Between a middle finger's two outer joints, a data glove needs a shell that turns the angle sensor at its rear hinge and carries the fingertip's cover at its front one.

Datum: rear hinge axis; x forward, y toward the thumb, z up; mm. Front hinge: x = 27. Finger: 18.5 wide at the rear joint, 17 at the front.
- Rear neighbour: cheeks' inner faces y = -11.3 and 12; swing 5° past straight to 100°. Its stops meet us at x = 0, z = 7 to 9, and, bent, 38° below forward at radius 8 (-y) and 11 (+y).
- Rear pins: at -y, 4.44 journal, 5.7 x 0.35 head with its underside at y = -9.9; at +y, a 5.5 key with flats 4 apart that face 45° below forward, reaching from y = 11.7 to 9.9, then a 6 x 0.3 flange.
- Tip cover: ears of radius 4.8, outer faces y = ±10.2, swing 0 to 70°; 3 mm pin shanks, whose outer ends flare to 4.2. Its stops meet us at x = 27, z = 5 to 7, and, bent, 118° below forward at radius 6 from the front hinge, outside y = ±10.5.
- Foam: two pads, 4.5 long, 7 wide and 2 thick, glued under the top at z = 7.5.

20 N acts 50 mm ahead. Ten a year.

The pins' heads decide the rear ears, since nothing hard may stand inside the finger's bore. That bore is 19 mm wide at the joint, 0.5 mm over the finger. The plain ear is 1.5 mm thick: 1 mm runs on the journal, and the head is sunk in the rest. The sensor's ear is 2.2 mm, with 1.8 mm for the key and a counterbore for the flange.

The load is 1 N m. Lugs meet the neighbour 8 mm from the axis, so each pin sees 62 N, and the plain ear bears 62/(4.44 × 1) = 14 MPa. PETG takes that, and printing suits one wearer's size. It prints palm side down; the bores are then reamed and the keyhole broached.

At the front, 2.2 mm cheeks lie outside the tip cover's ears with a 0.3 mm gap. Spurs outside the walls stop the fist. The top is open over the rear joint, and the palm side is cut back at both ends for the skin.

The model, in build123d:

```python
"""Middle shell."""

import math
from collections import namedtuple
from build123d import *

Digit = namedtuple("Digit", "at yaw pitch roll flex curl side half tip_half high base skirt middle cap thin window slot root knuckle joint end_joint deep")
DIGITS = {
    "Index": Digit((90, 44.6, 20), 10, 4, -6, 17, 1, 1, 10.7, 9.8, 10, 32, 21.5, 22, 20, 2, 5.5, 2.6, 10.5, 42, 18, 16, 16.5),
    "Middle": Digit((99.5, 14.6, 23.5), 5, 3, -2, 17, 1, 1, 11, 10.2, 10, 36.5, 23, 27, 23, 2, 6, 3, 5, 45, 18.5, 17, 16.5),
    "Ring": Digit((97.5, -13.8, 21), 0, 4, 7, 11, 1, -1, 10.8, 10.2, 10, 38, 22, 24.5, 23, 2, 7, 2.6, 5, 44, 18, 16, 16),
    "Little": Digit((80.5, -42.6, 19), -4, 6, 9, 4, 2, -1, 10, 9.5, 9.5, 29, 21, 25, 23, 2, 7, 3.5, 5, 34, 14.5, 13.5, 13.5),
    "Thumb": Digit((32, 61.5, 19.5), 25, 0, -60, -9, 0, 1, 12, 12, 11.5, 33, 22, 0, 27.5, 4, 3, 0, 0, 36, 20.5, 20.5, 18),
}
FINGER_PLAY = 0.5  # a bore is so much wider than its joint, and nothing hard stands inside it
Swing = namedtuple("Swing", "over bend notch stop heel neck knee band")
MIDDLE_SWING = Swing(5, 100, 38, 9, 8, 3, 9, 11.5)
END_SWING = Swing(0, 70, 48, 7, 6, 1.5, 7, 12)
BASE_STEP = 0.5
SHELL_TAPER = 0.4
EAR_R, EAR_GAP, CHEEK_T, CHEEK_BREAK = 4.8, 0.3, 2.2, 0.8
SENSOR_EAR = 0.7  # what the ear and its arm stand out on the sensor's side
EAR_ROOT, EAR_RAMP, ROOT_DEPTH = 5, 2.5, 2.6
LEDGE_Z = 5.2  # top of the arms beside a window
STOP_BAND, STOP_RELIEF = 2, 0.4
LUG_T, LUG_TOP, HORN_TOP, HORN_L = 1.5, 1.2, 2, 7.5
HEEL_BAND, SENSOR_HEEL, SPUR_T, SPUR_FLAT, SPUR_SLANT, SPUR_ROOT = 2.5, 11, 1.6, 3.5, 1.4, 5
SKIN_GAP, SKIN_EDGE_R, PALM_CORNER_R = 5, 0.5, 2
PALM_EDGE, SHELL_BAND_END = 3.3, 5.5  # height of a band's square end; from the end hinge back to the middle shell's band
ARM_L = 13
FULLNESS = 2.5  # of a shell's section: 2 is an ellipse
FAR = 40  # beyond any shell
PIN_BORE = 4.5
PIN_SEAT = 1
PIN_HEAD, HEAD_PLAY, PIN_CHAMFER = (5.7, 0.35), 0.2, 0.3
SHANK_BORE = 3
PIN_SINK = 4.2
KEY_BORE = 5.5
KEY_FLATS = 4
KEY_L = 1.8
KEY_FLANGE = (6, 0.3)
KEY_TURN = 45  # of the flats on a straight finger: the whole swing stays on the sensor's track
ROOF_DROP = 1
LOW = (Align.CENTER, Align.CENTER, Align.MIN)
HIGH = (Align.CENTER, Align.CENTER, Align.MAX)


def polar(r, angle):
    return r * math.cos(math.radians(angle)), r * math.sin(math.radians(angle))


def side_plane(y=0.0):
    """A sketch plane with x and z as its axes, at y."""
    return Plane.XZ.offset(-y)


def oval(x, half, high, z=0.0):
    """A finger's section at x; its seam lies on the palm side."""
    with BuildSketch(Plane((x, 0, z), (0, 0, -1), (1, 0, 0))) as section:
        full = lambda c: math.copysign(abs(c) ** (2 / FULLNESS), c)
        with BuildLine():
            Spline(*[(high * full(u), half * full(v)) for u, v in (polar(1, 22.5 * k) for k in range(16))], periodic=True)
        make_face()
    return section.sketch


def side_wall(d):
    """What the wearer's joint leaves of the shell's width, at the sensed hinge."""
    return d.half - (d.joint + FINGER_PLAY) / 2


def tip_wall(d):
    return d.tip_half - (d.end_joint + FINGER_PLAY) / 2


def second_roof(d):
    """To the pads' flat seat in the shell that turns the sensor."""
    return d.high - side_wall(d) - ROOF_DROP


def roofed_bore(sections, roof):
    with BuildPart() as bore:
        loft(sections)
        with Locations((0, 0, roof)):
            Box(4 * FAR, FAR, FAR, align=LOW, mode=Mode.SUBTRACT)
    return bore.part


def palm_edge(angle, knee, band, high, way=1, hinge=0.0):
    """A shell's edge on the palm side. Out to knee it runs half the skin's gap short of the V's middle line, which lies at angle under the finger's axis; then down to its band's square end."""
    (u, v), (du, dv) = polar(knee, -angle), polar(SKIN_GAP / 2, 90 - angle)
    points = ((SKIN_GAP / 2 / math.sin(math.radians(angle)), 0), (u + du, v + dv), (band, PALM_EDGE - high), (band, -FAR))
    return [(hinge + way * x, z) for x, z in points]


def corners(sketch, points):
    return [sketch.vertices().sort_by_distance((x, z, 0))[0] for x, z in points]


def moving_profile(swing, rear, window, front):
    """Side view of a shell that turns on an inner ear: the ear, the window over the joint, its rear edge on the palm side, then the points in front."""
    with BuildSketch(Plane.XZ) as profile:
        Polygon(*rear, *front, (window, FAR), (window, LEDGE_Z), (STOP_RELIEF, LEDGE_Z), (STOP_RELIEF, 0), align=None)
        fillet(corners(profile, [(window, LEDGE_Z)]), 0.7 * window)
        fillet(corners(profile, [(x, z) for x, z in (*rear, *front) if -FAR < z < 0]), PALM_CORNER_R)
        Circle(EAR_R)
        fillet(corners(profile, rear[:1]), swing.neck)
    return profile.sketch


def skin_edges(shell, bore, *palm_edges):
    """The edges in which a shell's bore meets its V."""
    lines = [Wire.make_polygon([(x, 0, z) for x, z in points], close=False) for points in palm_edges]
    on_v = lambda p: p.Z < 0 and min(line.distance_to((p.X, 0, p.Z)) for line in lines) < SKIN_EDGE_R
    return [edge for edge in shell.edges() if all(on_v(edge @ t) for t in (0.1, 0.5, 0.9)) and bore.distance_to(edge @ 0.5) < 0.01]


def arm_length(swing, way, side):
    return ARM_L if way == side else swing.stop - 1


def stop_lugs(swing, half, side):
    """They bear on the horns of the shell behind when the digit is straight, and run out along the arms."""
    with BuildPart() as lugs:
        for way in (1, -1):
            foot, band, low = arm_length(swing, way, side), swing.stop - STOP_BAND, EAR_R - 1
            with BuildSketch(side_plane(way * half)):
                Polygon((STOP_RELIEF, low), (foot, low), (foot, LEDGE_Z), (LUG_TOP, swing.stop), (0, swing.stop), (0, band), (STOP_RELIEF, band - STOP_RELIEF), align=None)
            extrude(amount=LUG_T, dir=(0, -way, 0))
    return lugs.part


def stop_horns(swing, x):
    """Side view of the raised front corners of a shell whose hinge lies at x."""
    with BuildSketch(Plane.XZ) as horns:
        Polygon((x, 0), (x, swing.stop), (x - HORN_TOP, swing.stop), (x - HORN_L, EAR_R - 1), (x - HORN_L, 0), align=None)
    return horns.sketch


def key_section(grow=0.0, plane=Plane.XY):
    with BuildSketch(plane) as section:
        Circle(KEY_BORE / 2 + grow)
        Rectangle(KEY_FLATS + 2 * grow, 2 * KEY_BORE, mode=Mode.INTERSECT)
    return section.sketch


def ear_face(half, way, side):
    """From a digit's middle to the outer face of an inner ear."""
    return half + (SENSOR_EAR if way == side else 0)


def cheek_place(x, way, half):
    """The outer face of a plain cheek, on its hinge's axis; z points outward."""
    return Pos(x, way * (half + EAR_GAP + CHEEK_T), 0) * Rot(-90 * way, 0, 0)


def heel(swing, radius):
    """Side view of a fist's stop, whose face lies on the V's middle line."""
    with BuildSketch() as stop:
        Rectangle(radius + HEEL_BAND, EAR_R, rotation=-swing.notch - swing.bend, align=(Align.MIN, Align.MAX))
    return stop.sketch


def plain_cheek(swing, x, way, half):
    """The broken edge lets it slide past the next finger."""
    with BuildPart() as cheek:
        with BuildSketch(side_plane(way * (half + EAR_GAP))):
            with Locations((x, 0)):
                Circle(EAR_R)
                if swing.heel:
                    add(heel(swing, swing.heel))
        extrude(amount=CHEEK_T, dir=(0, way, 0))
        chamfer(cheek.faces().sort_by(Axis((0, 0, 0), (0, way, 0)))[-1].edges(), CHEEK_BREAK)
    return cheek.part


def spurs(swing, half, side, depth=0.0):
    """They meet the heels in a fist, and run out at a slant, so that the next finger slides over them; depth: how far their roots reach toward the wall."""
    along = lambda angle: Vector(1, 0, 0).rotate(Axis.Y, angle)
    with BuildPart() as stops:
        for way in (1, -1):
            radius, under = SENSOR_HEEL if way == side else swing.heel, ear_face(half, way, side) + EAR_GAP
            if radius:
                with BuildSketch(Plane(along(swing.notch) * radius, along(swing.notch - 90), along(swing.notch) * -way)):
                    Polygon((0, under - depth), (SPUR_FLAT + SPUR_SLANT * (SPUR_T + depth), under - depth), (SPUR_FLAT, under + SPUR_T), (0, under + SPUR_T), align=None)
                extrude(amount=HEEL_BAND, dir=along(swing.notch))
    return stops.part


def cheek_root(length):
    """Ramps at 45 degrees from the wall up to a plain cheek's face, z = 0: the next finger's sensor is eased aside, and finds no step to land on."""
    with BuildPart() as root:
        for depth, grow in ((0, 0), (ROOT_DEPTH, ROOT_DEPTH), (2 * ROOT_DEPTH, ROOT_DEPTH)):
            with BuildSketch(Plane.XY.offset(-depth)):
                Rectangle(length + grow, 2 * (EAR_R - CHEEK_BREAK + grow), align=(Align.MAX, Align.CENTER))
        loft(ruled=True)
    return root.part


def pin_seat():
    """The countersunk bore in a plain cheek."""
    with BuildPart() as seat:
        Cone(SHANK_BORE / 2, PIN_SINK / 2, (PIN_SINK - SHANK_BORE) / 2, align=HIGH)
        Cylinder(SHANK_BORE / 2, CHEEK_T + EAR_GAP, align=HIGH)
    return seat.part


def arms(swing, half, side):
    """Plan of the flat inner ears; the one on the sensor's side is the longer and the thicker."""
    with BuildSketch(Plane.XY.offset(-LEDGE_Z)) as plan:
        edge = lambda way: [(-EAR_R - 0.5, way * ear_face(half, way, side)), (arm_length(swing, way, side), way * ear_face(half, way, side)),
                            (arm_length(swing, way, side) + EAR_RAMP, way * 0.82 * half)]
        Polygon(*edge(-1), *edge(1)[::-1], align=None)
    return plan.sketch


def inner_ear_holes(half, side):
    """A keyhole with its lead-in on the sensor's side, a running bore on a plain side; each is counterbored from inside, for the pin's flange or head."""
    with BuildPart() as holes:
        for way in (1, -1):
            face = ear_face(half, way, side)
            if way == side:
                key = lambda grow, y: key_section(grow, Plane(Rot(0, KEY_TURN, 0) * side_plane(way * y).location))
                extrude(key(0, 0), face, dir=(0, way, 0))
                loft([key(0, face - PIN_CHAMFER), key(PIN_CHAMFER, face)])
            else:
                with BuildSketch(side_plane()):
                    Circle(PIN_BORE / 2)
                extrude(amount=face, dir=(0, way, 0))
            head, seat = (KEY_FLANGE[0], KEY_L) if way == side else (PIN_HEAD[0], PIN_SEAT)
            with BuildSketch(side_plane()):
                Circle((head + HEAD_PLAY) / 2)
            extrude(amount=face - seat, dir=(0, way, 0))
    return holes.part


d = DIGITS["Middle"]

rows = ((-EAR_R - 1, d.half - 0.1, d.high), (d.middle + 1, d.tip_half + BASE_STEP, d.high - SHELL_TAPER))
walls = (side_wall(d) - 0.1, tip_wall(d))
bore = roofed_bore([oval(x, half - wall, high - wall) for (x, half, high), wall in zip(rows, walls)], second_roof(d))
rear = palm_edge(MIDDLE_SWING.notch, MIDDLE_SWING.knee, MIDDLE_SWING.band, d.high)
front = palm_edge(180 - END_SWING.notch - END_SWING.bend, EAR_R, SHELL_BAND_END, d.high, -1, d.middle)
with BuildPart() as shell:
    loft([oval(*row) for row in rows])
    extrude(arms(MIDDLE_SWING, d.half, d.side), 2 * LEDGE_Z)
    for way in (1, -1):
        with Locations(cheek_place(d.middle, way, d.tip_half)):
            add(cheek_root(d.root if way == d.side else EAR_ROOT))
    extrude(stop_horns(END_SWING, d.middle), d.tip_half + EAR_GAP / 2, both=True)
    add(spurs(MIDDLE_SWING, d.half, d.side, SPUR_ROOT))
    add(bore, mode=Mode.SUBTRACT)
    extrude(moving_profile(MIDDLE_SWING, rear, d.window, [*front[::-1], (d.middle, 0), (d.middle, FAR)]), FAR, both=True, mode=Mode.INTERSECT)
    fillet(skin_edges(shell, bore, rear, front), SKIN_EDGE_R)
    with Locations((d.middle, 0, 0)):
        Cylinder(EAR_R + EAR_GAP, 2 * (d.tip_half + EAR_GAP), rotation=(90, 0, 0), mode=Mode.SUBTRACT)
    for way in (1, -1):
        add(plain_cheek(END_SWING, d.middle, way, d.tip_half))
        with Locations(cheek_place(d.middle, way, d.tip_half)):
            add(pin_seat(), mode=Mode.SUBTRACT)
    add(stop_lugs(MIDDLE_SWING, d.half, d.side))
    add(spurs(MIDDLE_SWING, d.half, d.side))
    add(inner_ear_holes(d.half, d.side), mode=Mode.SUBTRACT)

result = shell.part
```
